A tubeless quad-bike tyre for a 10 × 5.5 inch rim runs on a wheel made of two halves, welded together by one airtight seam round the well, and this is the outboard half, needed 400 times a year by a maker without money for press tools. Taking the joint between the halves' discs as the datum plane, the tyre's bead rests against a flange 52.5 mm outboard on a seat of 254 mm diameter with a 5° taper; the hub has a 60 mm pilot and four M10 studs on a 110 mm circle, and a snap-in valve needs an 11.5 mm hole. The vehicle steers by skidding, which drags each tyre sideways with about 720 N, and bumps reach 3 kN.

At 400 a year a pressed rim would never pay for its tools, while spinning needs only a mandrel. That mandrel must be split, because the tyre seat has a raised ridge behind it. I spin 2.5 mm S355; bolted up, the two discs lie together and make 5 mm at the studs.

From the disc the profile rises out of a deep well, which lets one side of the bead drop in while the other is levered over the flange. Then come the hump, the tapered seat and the flange. The hump is 7 mm wide and 1.5 mm high, for the bends round off the 2.4 mm between its corners: dragged sideways, the bead would have to climb it before the tyre could lose its air.

The disc has the 60 mm pilot hole, four 11 mm stud holes and eight 25 mm holes. The valve's hole is square to the slope between well and hump, so the valve seals on a nearly straight surface.

CAD program (FreeCAD, mm):

```python
"""Outer rim."""

import math
import FreeCAD as App
import Part
from FreeCAD import Vector

sin, cos, tan = (lambda a, f=f: f(math.radians(a)) for f in (math.sin, math.cos, math.tan))
CLEAR = {3: 3.4, 4: 4.5, 5: 5.5, 6: 6.6, 8: 9, 10: 11}  # clearance holes
STUD_R = 55
RIM_T = 2.5
BEAD_R = 127
RIM_R = 141
RIM_WIDTH = 140
RIM_OFFSET = -17.5
WELL_R = 106
RIM_BEND = 5
RIM_PILOT, VENT_D, VENT_R, VENTS, VALVE_HOLE = 60, 25, 83, 8, 11.5
RIM_OUT = RIM_WIDTH / 2 + RIM_OFFSET
WELL_OUT, SEAT_W, SEAT_TAPER, HUMP_W, HUMP_H = 11, 18, 5, 7, 2.4  # AT contour: tapered bead seats, each behind a safety hump


def outline(points):
    """A closed outline in the XZ plane; the third number rounds that corner."""
    corners = [Vector(x, 0, z) for x, z, _ in points]
    bends = []
    for i, p in enumerate(corners):
        r = points[i][2]
        if not r:
            bends.append((p,))
            continue
        u = (corners[i - 1] - p).normalize()
        v = (corners[(i + 1) % len(corners)] - p).normalize()
        half = math.degrees(u.getAngle(v)) / 2
        middle = p + (u + v).normalize() * (r / sin(half) - r)
        bends.append((p + u * (r / tan(half)), middle, p + v * (r / tan(half))))
    edges = []
    for i, bend in enumerate(bends):
        edges.append(Part.LineSegment(bends[i - 1][-1], bend[0]).toShape())
        if len(bend) == 3:
            edges.append(Part.Arc(*bend).toShape())
    return Part.Face(Part.Wire(edges))


def strip(points, t):
    """The section of bent sheet. points: one face, with the inner radius of each bend; the metal lies to its right."""
    ways = [Vector(b[0] - a[0], 0, b[1] - a[1]).normalize() for a, b in zip(points, points[1:])]
    near, far = [], []
    for p, u, v in zip(points, [ways[0], *ways], [*ways, ways[-1]]):
        out = Vector(u.z + v.z, 0, -u.x - v.x) * (t / (1 + u.dot(v)))
        inner, outer = (p[2], p[2] + t) if p[2:] else (0, 0)
        left = u.cross(v).y < 0
        near.append((p[0], p[1], inner if left else outer))
        far.append((p[0] + out.x, p[1] + out.z, outer if left else inner))
    return outline(near + far[::-1])


def on_circle(r, count, start=0):
    return [Vector(r * cos(start + 360 * k / count), r * sin(start + 360 * k / count), 0) for k in range(count)]


STUDS = on_circle(STUD_R, 4, 45)
HEEL_R = BEAD_R - RIM_T
TOE_R = HEEL_R - SEAT_W * tan(SEAT_TAPER)


def rim_face(well, flange):
    """The face of a rim half that lies on the mandrel: well, hump, bead seat and flange."""
    heel = flange + RIM_T
    return [*well, (TOE_R + HUMP_H, heel - SEAT_W - HUMP_W, RIM_BEND), (TOE_R, heel - SEAT_W, RIM_BEND), (HEEL_R, heel, RIM_BEND), (RIM_R - 4, heel, RIM_BEND), (RIM_R + 1, heel + 5)]


OUTER_RIM = [(RIM_PILOT / 2, RIM_T), *rim_face([(WELL_R, RIM_T, RIM_BEND), (WELL_R, WELL_OUT, RIM_BEND)], RIM_OUT)]
RAMP = [Vector(r, 0, z) for r, z, _ in OUTER_RIM[2:4]]
VALVE = (RAMP[0] + RAMP[1]) * 0.5
VALVE_AXIS = (RAMP[1] - RAMP[0]).cross(Vector(0, 1, 0)).normalize()
VENT_HOLES = on_circle(VENT_R, VENTS, 180 / VENTS)


def rim_half(face):
    rim = strip(face, RIM_T).revolve(Vector(0, 0, 0), Vector(0, 0, 1), 360)
    holes = [Part.makeCylinder(CLEAR[10] / 2, RIM_T, p) for p in STUDS]
    holes += [Part.makeCylinder(VENT_D / 2, RIM_T, p) for p in VENT_HOLES]
    return rim.cut(holes)


rim = rim_half(OUTER_RIM)
rim = rim.cut(Part.makeCylinder(VALVE_HOLE / 2, 4 * RIM_T, VALVE - VALVE_AXIS * (2 * RIM_T), VALVE_AXIS))  # TR412 valve

result = rim.removeSplitter()
Part.show(result)
```
